This part closes the front of a geared motor, holds its output bearings and bolts it to a machine; 20,000 are needed a year. From the mounting face, rearward positive, it takes a 35 × 5 mm seal from -2.5, a 1.5 mm bore circlip from 2.5, a 6003 bearing (35 mm outside) from 4 to 14 and a 6903 (30 mm) from 18 to 25, both without radial play; a 40 mm carrier turns from 25.3. The machine has a 40 H7 pilot bore, at least 2.5 mm deep, and M5 screws on a 47.14 mm square. At 15 a 56.6 mm steel ring seats, with a centring recess 45 × 1.35 mm, a 42.3 mm bore behind it, four M4 threads on a 51 mm circle at 45°, and two 3 mm dowels on the same circle at 0° and 180°, standing out 4 mm. Stall torque is 45 N·m, and the shaft carries 80 N, 12 mm ahead of the face. Allow 65 mm square.

Bearing seats, pilot and screw bosses in one piece, at this volume, suit die-cast A380, with 0.5 mm of stock, less draft, where it is turned outside, and from 0.25 mm a side in the bores. A 57 mm square plate, 8.5 mm thick, takes the machine's screws, and a round neck leads to the ring.

One 35 mm bore serves seal and front bearing. Its step at 14 mm stops the outer ring, and a 37 mm groove takes the circlip. Both seats are K7; warmed to 80 °C, the bore opens by about 0.045 mm and the bearings slide in. K7 alone does not rule out play: the widest seat leaves 0.018 mm round the smallest 6003, and 0.015 mm round the smallest 6903. Both outer rings are therefore bonded in as well, with a retaining compound that fills a gap of 0.02 mm. It is brushed thinly on the rings, not in the bores, where they would push it ahead of them, and cures before the shaft is loaded. Bonded, the rear ring can't float, but over the 12.5 mm between the bearings' middles the flange grows only 0.008 mm more than the steel shaft in 60 K. The rear boss leaves 3.5 mm of wall and ends at 24.5, 0.8 mm short of the carrier.

The M4 heads sink into 4.4 mm counterbores, below the mounting face. Four cored pockets between the screws avoid thick metal, and two of them leave a boss for a dowel. Each dowel brings 45 / 0.051 = 882 N, about 84 MPa on the 3.5 mm that bears.

The part in build123d (millimetres):

```python
"""Output flange."""

import math
from functools import cache
from build123d import *

STOCK = 0.5  # left on cast faces that are machined; half of it a side at the mouths of bearing bores and mounting holes
DRAFT, CORE_DRAFT, BORE_DRAFT = 1.5, 3, 2.5  # degrees: outside, inside, and in a deep bore
SKIN_DRAFT = 1  # degrees, on the outer walls
CAST_R = 0.8  # inside corners
PIN_TIP_D = 3  # where two core pins meet in a screw hole
LEAD, EDGE = 0.3, 0.2  # lead-in chamfer of seats and spigots; broken edges
PLAY = 0.03  # comes off a spigot's diameter
RING_GRIP = 0.005  # the middle of K7, which can leave a little play: the output's outer rings slide in while the flange is warm, and are bonded
NEMA_SQUARE = 47.14
M4_CLEAR = 4.3
FRAME, FRAME_CORNER_D, FRAME_CORNER_R, FRAME_EDGE = 57, 75, 2, 0.3
NECK_D, NECK_R = 56.8, 1
FLANGE_T, FLANGE_L, MOUNT_HOLE_D, MOUNT_CHAMFER = 8.5, 15, 5.2, 0.5
PILOT_D, PILOT_H = 40, 2.5
BOLT_CIRCLE, SINK_D, SINK_DEPTH = 51, 7.8, 4.4
SPIGOT_D = 45
SPIGOT_H = 1.2
DOWEL_D = 3
DOWEL_OUT = 4
DOWEL_ROOM = 0.5
REAM_STOCK = 0.2
FLANGE_BOSS_D = 37  # round the rear output bearing
FLANGE_POCKETS = dict(circle=46.4, width=6.8, arc=52, count=4, start=0)  # cored between the screws
FLANGE_POCKET_FLOOR, DOWEL_BOSS_D = 5, 6.4
JOURNAL_D = 17
SEAL_D = 35
SEAL_W = 5
FIXED_BEARING = dict(bore=JOURNAL_D, inner=22.8, outer=SEAL_D, width=10, ball=4.8)  # 6003
FLOATING_BEARING = dict(bore=JOURNAL_D, inner=21.2, outer=30, width=7, ball=3.5)  # 6903
BORE_CLIP_T, BORE_GROOVE_D, BORE_GROOVE_W = 1.5, 37, 1.6  # DIN 472
SPACER_L = 4
FIXED_SEAT_D, FLOATING_SEAT_D = FIXED_BEARING["outer"] - RING_GRIP, FLOATING_BEARING["outer"] - RING_GRIP
SEAL_X, BORE_CLIP_X = -PILOT_H, SEAL_W - PILOT_H
BEARING_1_X = BORE_CLIP_X + BORE_CLIP_T
SPACER_X = BEARING_1_X + FIXED_BEARING["width"]
BEARING_2_X = SPACER_X + SPACER_L
SHOULDER_X = BEARING_2_X + FLOATING_BEARING["width"]
BOSS_SHORT = 0.5  # the boss ends so far short of the rear bearing's face, clear of the output carrier
FLANGE_BOSS_END = SHOULDER_X - BOSS_SHORT
NEMA_HOLES = [(a * NEMA_SQUARE / 2, b * NEMA_SQUARE / 2) for a, b in ((1, 1), (-1, 1), (-1, -1), (1, -1))]


def polar(r, angle):
    return r * math.cos(math.radians(angle)), r * math.sin(math.radians(angle))


def circle_of(diameter, count, start=0):
    return [polar(diameter / 2, start + 360 * k / count) for k in range(count)]


def lean(depth, angle):
    return depth * math.tan(math.radians(angle))


BOLT_HOLES, FLANGE_DOWELS = circle_of(BOLT_CIRCLE, 4, 45), circle_of(BOLT_CIRCLE, 2)


def rounded(points, plane=Plane.XY):
    """A polygon; a third number rounds that corner."""
    with BuildSketch() as sketch:
        Polygon(*[p[:2] for p in points], align=None)
        for x, y, radius in [p for p in points if len(p) == 3]:
            fillet(sketch.vertices().sort_by_distance((x, y, 0))[0], radius)
    return plane * sketch.sketch


def section(points):
    """Half a turned section, from (radius, z) points."""
    return rounded(points, Plane.XZ)


def disc(diameter, bore=0):
    with BuildSketch() as sketch:
        Circle(diameter / 2)
        if bore:
            Circle(bore / 2, mode=Mode.SUBTRACT)
    return sketch.sketch


def kidneys(circle, width, arc, count, start):
    """Curved pockets, with ribs between them."""
    with BuildSketch() as sketch:
        for middle in [start + 360 * k / count for k in range(count)]:
            SlotArc(Edge.make_circle(circle / 2, start_angle=middle - arc / 2, end_angle=middle + arc / 2), width)
    return sketch.sketch


def drafted(sketch, z0, z1, angle, edge=0):
    """The sketch drawn from z0 to z1, narrowing by the draft angle; edge rounds the far end."""
    up = Vector(0, 0, z1 - z0)
    solids = []
    for face in sketch.faces():
        solid = Solid.extrude(Pos(0, 0, z0) * face, up)
        walls = [f for f in solid.faces() if abs(f.normal_at().Z) < 0.5]
        solid = solid.draft(walls, Plane((0, 0, z0), z_dir=up), angle)
        solids.append(solid.fillet(edge, solid.faces().sort_by(Axis((0, 0, 0), up))[-1].edges()) if edge else solid)
    return Compound(solids)


def hole(diameter, z0, z1, chamfer=0.0, point=0):
    """A hole from its mouth at z0 to z1, with a lead-in, and the cone of a drill with that point angle."""
    way, r = math.copysign(1, z1 - z0), diameter / 2
    mouth = [(r + chamfer, z0), (r, z0 + way * chamfer)] if chamfer else [(r, z0)]
    tip = z1 + way * lean(r, 90 - point / 2) if point else z1
    return Solid.revolve(section([(0, z0), *mouth, (r, z1), (0, tip)]).face(), 360, Axis.Z)


def dowel_hole(diameter, z0, way, depth):
    """Blind; reamed past the end of a dowel that goes so deep, and drilled past the reamer."""
    reamed = z0 + way * (depth + DOWEL_ROOM)
    return hole(diameter, z0, reamed, EDGE) + hole(DOWEL_D - REAM_STOCK, z0, reamed + way * DOWEL_ROOM, point=140)


def spigot(diameter, z0, z1):
    """The turned outline of a spigot that stands from z0 to z1, from its end to its root."""
    r, way = diameter / 2, math.copysign(1, z1 - z0)
    return [(r - LEAD, z1), (r, z1 - way * LEAD), (r, z0)]


def beyond(outline, z):
    """All that lies between a turned outline and the plane z: what the lathe takes off."""
    return section([*outline, (outline[-1][0], z), (outline[0][0], z)])


def cast_spigot(diameter, z0, z1):
    """The section of a spigot as cast on the face z0, with its stock, draft and root fillet."""
    r, way = diameter / 2 + STOCK, math.copysign(1, z1 - z0)
    foot = [(0, z0 - way), (r + 2 * CAST_R, z0 - way), (r + 2 * CAST_R, z0), (r, z0, CAST_R)]
    return section([*foot, (r - lean(abs(z1 - z0), DRAFT), z1), (0, z1)])


def screw_core(face, parting, end):
    """The core pins of a counterbored screw hole; they meet in the parting plane."""
    floor, r, tip = face + math.copysign(SINK_DEPTH, end - face), SINK_D / 2 - STOCK, PIN_TIP_D / 2
    taper = lambda z0, z1: lean(abs(z1 - z0), CORE_DRAFT)
    outline = [(r, face), (r - taper(face, floor), floor, CAST_R), (tip + taper(floor, parting), floor), (tip, parting), (tip + taper(parting, end), end)]
    return Solid.revolve(section([(0, face), *outline, (0, end)]).face(), 360, Axis.Z)


def frame_outline():
    with BuildSketch() as sketch:
        Rectangle(FRAME, FRAME)
        Circle(FRAME_CORNER_D / 2, mode=Mode.INTERSECT)
        fillet(sketch.vertices(), FRAME_CORNER_R)
    return sketch.sketch


def neck(z0, z1):
    """The round neck on a square plate whose face is z0; its root fillet runs out over the plate's sides."""
    way, r = math.copysign(1, z1 - z0), NECK_D / 2
    foot = [(0, z0 - way), (r + 2 * NECK_R, z0 - way), (r + 2 * NECK_R, z0), (r, z0, NECK_R)]
    with BuildPart() as part:
        revolve(section([*foot, (r - lean(abs(z1 - z0), SKIN_DRAFT), z1), (0, z1)]), Axis.Z)
        add(drafted(frame_outline(), z0, z1, SKIN_DRAFT), mode=Mode.INTERSECT)
    return part.part


def frame_plate(z0, z1):
    """The square plate, from the parting line at z0 to its machining stock at z1."""
    with BuildPart() as part:
        add(drafted(frame_outline(), z0, z1, SKIN_DRAFT))
        chamfer(part.faces().sort_by(Axis((0, 0, 0), (0, 0, z1 - z0)))[-1].edges(), STOCK + FRAME_EDGE)
    return part.part


@cache
def flange_casting():
    top = FLANGE_L + SPIGOT_H + STOCK
    with BuildPart() as pockets:  # their cores; two leave a boss for a dowel against the rim
        add(drafted(kidneys(**FLANGE_POCKETS), top, FLANGE_POCKET_FLOOR, CORE_DRAFT, CAST_R))
        with Locations(*FLANGE_DOWELS):
            add(drafted(disc(DOWEL_BOSS_D), FLANGE_POCKET_FLOOR - 1, FLANGE_L + STOCK, DRAFT), mode=Mode.SUBTRACT)
    with BuildPart() as casting:
        add(frame_plate(FLANGE_T, -STOCK))
        add(neck(FLANGE_T, FLANGE_L + STOCK))
        revolve(cast_spigot(PILOT_D, -STOCK, -PILOT_H - STOCK), Axis.Z)
        add(drafted(disc(SPIGOT_D + 2 * STOCK), FLANGE_L + STOCK, FLANGE_L + SPIGOT_H + STOCK, DRAFT))
        add(drafted(disc(FLANGE_BOSS_D + 2 * STOCK), FLANGE_L + SPIGOT_H + STOCK, FLANGE_BOSS_END + STOCK, DRAFT))
        add(pockets.part, mode=Mode.SUBTRACT)
        with Locations(*BOLT_HOLES):
            add(screw_core(-STOCK, FLANGE_T, FLANGE_L + STOCK), mode=Mode.SUBTRACT)
        with Locations(*NEMA_HOLES):
            add(drafted(disc(MOUNT_HOLE_D - STOCK), -STOCK, FLANGE_T, CORE_DRAFT), mode=Mode.SUBTRACT)
        add(drafted(disc(SEAL_D - STOCK), -PILOT_H - STOCK, SPACER_X - STOCK, BORE_DRAFT, CAST_R), mode=Mode.SUBTRACT)  # cored bore, drawn from both sides
        add(drafted(disc(FLOATING_BEARING["outer"] - STOCK), FLANGE_BOSS_END + STOCK, SPACER_X - STOCK, CORE_DRAFT), mode=Mode.SUBTRACT)
    return casting.part


SWING = FRAME_CORNER_D / 2 + 1
FLANGE_FRONT = [(0, -PILOT_H), *spigot(PILOT_D - PLAY / 2, 0, -PILOT_H), (SWING, 0)]
FLANGE_REAR = [
    (0, FLANGE_BOSS_END), *spigot(FLANGE_BOSS_D, FLANGE_L + SPIGOT_H, FLANGE_BOSS_END),
    *spigot(SPIGOT_D - PLAY, FLANGE_L, FLANGE_L + SPIGOT_H), (FRAME / 2 + 1, FLANGE_L)]
BORE_GROOVE_X = BORE_CLIP_X - (BORE_GROOVE_W - BORE_CLIP_T) / 2

with BuildPart() as flange:
    add(flange_casting())
    revolve(beyond(FLANGE_FRONT, -PILOT_H - 1), Axis.Z, mode=Mode.SUBTRACT)
    revolve(beyond(FLANGE_REAR, FLANGE_BOSS_END + 1), Axis.Z, mode=Mode.SUBTRACT)
    add(hole(FIXED_SEAT_D, SEAL_X, SPACER_X, LEAD), mode=Mode.SUBTRACT)  # one bore for seal and front bearing
    add(hole(FLOATING_SEAT_D, FLANGE_BOSS_END, SPACER_X, LEAD), mode=Mode.SUBTRACT)
    add(hole(BORE_GROOVE_D, BORE_GROOVE_X, BORE_GROOVE_X + BORE_GROOVE_W), mode=Mode.SUBTRACT)
    with Locations(*NEMA_HOLES):
        add(hole(MOUNT_HOLE_D, FLANGE_T, 0, MOUNT_CHAMFER), mode=Mode.SUBTRACT)
    with Locations(*BOLT_HOLES):
        add(hole(SINK_D, 0, SINK_DEPTH, EDGE), mode=Mode.SUBTRACT)
        add(hole(M4_CLEAR, 0, FLANGE_L), mode=Mode.SUBTRACT)
    with Locations(*FLANGE_DOWELS):
        add(dowel_hole(DOWEL_D + PLAY, FLANGE_L, -1, DOWEL_OUT), mode=Mode.SUBTRACT)

result = flange.part
```
